Two upright ribs, 1,000 a year, carry a warehouse robot's frame along its length. Positions are (distance behind the wheel axle, height above floor) in mm. The rib stands on a 4 mm floor plate with its top at 35. Its front end bears up to 5.7 kN from a caster at −440. A 20 mm rocker pin sits at (240, 75), with M5 screws 17 mm either side, and brings up to 15 kN. The rocker's arm, 40 wide and 50 high, crosses at (420, 75) and may sink 6. A bar over it takes M8 screws at (384 and 456, 123.5). An 80 mm square motor with a socket 49 ahead passes through at (0, 100) and moves 8 up and 10 down. Its gearbox's six M6 screws, with 10 mm heads on a 126 mm circle, two of them level with the axle, go in from inside through the same opening, with the motor at (0, 100), and their heads end 11 mm outside the rib. M5 screws hold units at (−305 and −125, 78 and 112), (192, 267 and 342, 110 and 180), (±60, 195) and (−246, 81). Cables pass at (−102, 97), 28 mm, and (−346, 70 and 92), 13 mm. End panels at ±485, 137 to 143 high, need backing against blows. A moving cover comes down to 223.

The rib is a beam with a large hole in the middle, where the motor passes. I cut it from 6 mm S355 by laser, since every feature is a flat outline or a hole; the M5 holes are tapped. The motor's arch is 142 mm wide and reaches up to 162 mm above the floor, with 34 mm corners, and passes motor, socket and gearbox screws; the upper screws' heads set its height, and clear it by 2.4 mm as they go in, if the rocker is held level; with the motor 8 mm up they would not pass. Over it the rib rises to 210 mm, which leaves a bridge 48 mm deep. With the floor plate as lower chord, 153 mm below, 5.7 kN × 440 mm gives 16 kN in the bridge, or 57 MPa, before local bending at the corners.

The rocker's arm runs in a notch 50 mm wide, open at the top so that the arm drops in. Its floor lies at 44 mm, 6 mm under the arm, and serves as the stop. The pin's hole is reamed after welding, in line with the fork's other side. A small horn at each end reaches to 483.8 mm, just behind the panel. Two long windows save weight.

The part in CadQuery (millimetres):

```python
"""Side rib. Drawn flat: x runs along the robot, y is the height."""

import math
import cadquery as cq

BASE_Z = 31
BASE_T = 4
RIB_T = 6
FLOOR_Z = BASE_Z + BASE_T
RIB_END = [(468, FLOOR_Z), (468, 124), (483.8, 131), (483.8, 143), (458, 143)]  # its horn backs the end panel against blows
RIB_OUTLINE = [*RIB_END, (452, 134), (383, 134), (360, 190), (125, 190), (100, 210), (-80, 210), (-150, 124), (-345, 124), (-365, 112), (-432, 112),
               *[(-y, z) for y, z in RIB_END[::-1]]]
MOTOR_ARCH, MOTOR_ARCH_TOP, MOTOR_ARCH_R = 142, 162, 34
CASTER_HIGH = 100
BEAM_HIGH = 50
ARM_Y = 420
PIVOT_Y = 240
PIVOT_Z = CASTER_HIGH - BEAM_HIGH / 2
PIVOT_D = 20
PIN_BOLT_CIRCLE = 34
ARM_TRAVEL, ARM_NOTCH = 6, 50  # the wheel follows 10 mm of rise or dip in the floor
BUFFER_HIGH = 8
BUFFER_GAP = 5.5
LIMIT_BAR, LIMIT_Z, LIMIT_PITCH = (10, 92, 20), CASTER_HIGH + BUFFER_GAP + BUFFER_HIGH, 72
LIMIT_THREADS = [(s * LIMIT_PITCH / 2, LIMIT_BAR[2] / 2) for s in (1, -1)]
LIMIT_SCREWS = [(ARM_Y + y, LIMIT_Z + z) for y, z in LIMIT_THREADS]
DRIVE_AT, DRIVE_HOLES = (-215, 84), [(sy * 90, z) for sy in (1, -1) for z in (-6, 28)]
BAY_YS, BAY_Z, BAY_HOLES = (192, 267, 342), 145, [(0, 35), (0, -35)]
DUCT_SCREWS = [(0, 60), (0, -60)]
DUCT_Z = 195
CROSS_DUCT_AT = (-125, 80)
CLIP_SCREW_Y = -19
SIDE_CLIP = (-246, 100)
DRIVE_POLES = [(8, 27), (-14, 27)]
LINK_Y, GROMMET_D, MOTOR_GROMMET_D, MOTOR_GROMMET_AT = -346, 13, 28, (-102, 97)
LINK_HOLES = [(LINK_Y, DRIVE_AT[1] + y) for y, _ in DRIVE_POLES]
CLEAR = {3: 3.4, 4: 4.5, 5: 5.5, 6: 6.6, 8: 9, 10: 11}


def polar(radius, degrees, centre=(0, 0)):
    return centre[0] + radius * math.cos(math.radians(degrees)), centre[1] + radius * math.sin(math.radians(degrees))


def bolt_circle(d, count, start=0, centre=(0, 0)):
    return [polar(d / 2, start + k * 360 / count, centre) for k in range(count)]


def window(wide, long, at, r):
    """Cutter for a window with corners of radius r, through the rib."""
    return (
        cq.Workplane("XY")
        .box(wide, long, RIB_T, centered=(True, True, False))
        .edges("|Z")
        .fillet(r)
        .translate((*at, 0))
    )


PIN_SCREWS = bolt_circle(PIN_BOLT_CIRCLE, 2, 0, (PIVOT_Y, PIVOT_Z))
DRIVE_SCREWS = [(DRIVE_AT[0] + y, DRIVE_AT[1] + z) for y, z in DRIVE_HOLES]
BAY_SCREWS = [(y, BAY_Z + z) for y in BAY_YS for _, z in BAY_HOLES]
DUCT_THREADS, CROSS_DUCT_THREADS = [[(along + y, z) for _, y in DUCT_SCREWS] for along, z in ((0, DUCT_Z), CROSS_DUCT_AT)]
SIDE_RIB_THREADS = DRIVE_SCREWS + BAY_SCREWS + PIN_SCREWS + DUCT_THREADS + [(SIDE_CLIP[0], SIDE_CLIP[1] + CLIP_SCREW_Y)]

result = (
    cq.Workplane("XY")
    .polyline(RIB_OUTLINE)
    .close()
    .extrude(RIB_T)
    .cut(window(MOTOR_ARCH, MOTOR_ARCH_TOP, (0, MOTOR_ARCH_TOP / 2), MOTOR_ARCH_R))
    .cut(window(ARM_NOTCH, 2 * (BEAM_HIGH + ARM_TRAVEL), (ARM_Y, CASTER_HIGH), 4))  # its floor is the rocker's lower stop
    .pushPoints([(323, PIVOT_Z)])
    .slot2D(66, 36)
    .cutBlind(RIB_T)
    .pushPoints([(290, BAY_Z)])
    .slot2D(110, 40)
    .cutBlind(RIB_T)
    .pushPoints(LINK_HOLES)
    .circle(GROMMET_D / 2)
    .cutBlind(RIB_T)
    .pushPoints([MOTOR_GROMMET_AT])
    .circle(MOTOR_GROMMET_D / 2)
    .cutBlind(RIB_T)
    .pushPoints([(PIVOT_Y, PIVOT_Z)])
    .circle(PIVOT_D / 2)
    .cutBlind(RIB_T)
    .pushPoints(LIMIT_SCREWS)
    .circle(CLEAR[8] / 2)
    .cutBlind(RIB_T)
    .pushPoints(SIDE_RIB_THREADS)
    .circle(5 / 2)
    .cutBlind(RIB_T)
)
```
